The left front brush of a pool robot needs a scrubbing surface that fits over a core 40 mm across and 111 mm long, and that can be replaced without glue. Its axis lies 36.5 mm above the floor under a tunnel roof 39 mm from the axis, and over the brush's inner 3 mm the nose plate's foot hangs lower, 37.8 mm from the axis; driving forward it turns at 77 rpm, anticlockwise seen from its outer end, and should work dirt toward its inner end, the datum for its length. Up to 0.5 N m of scrubbing torque, chlorine, sun and rough plaster act on it; 40,000 a year.

The surface has to grip its core, bend over plaster and resist wear, so it is one piece of TPU, injection moulded.

The bore is 38.8 mm; stretched by 1.2 mm onto the core, it holds by its own tension. Stretching also lifts the fin tips from 36.5 to about 37 mm from the axis. They press half a millimetre into the floor and still clear the roof by 2 mm, and the nose plate's foot by 0.8 mm.

Twelve fins turn 72 degrees from end to end, as a right-hand twist. As the brush turns forward, each fin's contact walks toward the inner end and takes dirt with it. The fins stand 30 degrees apart, so the twist spans more than two of them and the brush runs without thumping. They run straight at both ends and are steepest in the middle.

Each fin thins from 3.25 mm where it leaves the tube to 1.9 mm at the tip. Slits 9.5 mm deep let it bend in pieces, and they alternate between neighbours so that no strip of floor is missed.

The model, in CadQuery:

```python
"""Left front sleeve."""

import math
import cadquery as cq

SLIT = 1.2
FRONT_BRUSH = dict(length=111, core=40, grip=1.2, tip=36.5, fins=12, slits=5)
FIN_TWIST, FIN_TIP, FIN_ROOT, SLIT_DEPTH = 72, 1.9, 3.8, 9.5  # the front fins: their turn from end to end, their thickness at the tip and 0.8 mm below the tube's surface, and the depth of their slits


def front_sleeve(length, core, grip, tip, fins, slits, hand):
    """S-curved fins on a tube: straight at both ends and steepest in the middle. Neighbouring fins are slit at alternate places."""
    hub, thin, thick = core / 2 + 3, FIN_TIP / 2, FIN_ROOT / 2

    def along(share):
        turn = hand * FIN_TWIST * (1 - math.cos(math.pi * share)) / 2
        return cq.Location((0, 0, length * share), (0, 0, 1), turn)

    section = (
        cq.Workplane("XY")
        .moveTo(hub - 0.8, -thick)
        .bezier([(hub, -thin - 0.2), (tip, -thin)], includeCurrent=True)
        .lineTo(tip, thin)
        .bezier([(hub, thin + 0.2), (hub - 0.8, thick)], includeCurrent=True)
        .close()
        .val()
    )
    fin = cq.Solid.makeLoft([section.moved(along(k / 12)) for k in range(13)])
    notch = cq.Workplane("XY").box(2 * SLIT_DEPTH, 9, SLIT).translate((tip, 0, 0)).val()
    notches = [notch.moved(along(k / (slits + 1))) for k in range(1, slits + 1)]
    slit_fins = [fin.cut(*notches[k::2]) for k in range(2)]

    brush = cq.Workplane("XY").circle(hub).circle((core - grip) / 2).extrude(length)
    turned_fins = [
        slit_fins[k % 2].moved(cq.Location((0, 0, 0), (0, 0, 1), 360 * k / fins))
        for k in range(fins)
    ]
    return brush.union(cq.Workplane("XY").newObject(turned_fins))


result = front_sleeve(**FRONT_BRUSH, hand=1)
```
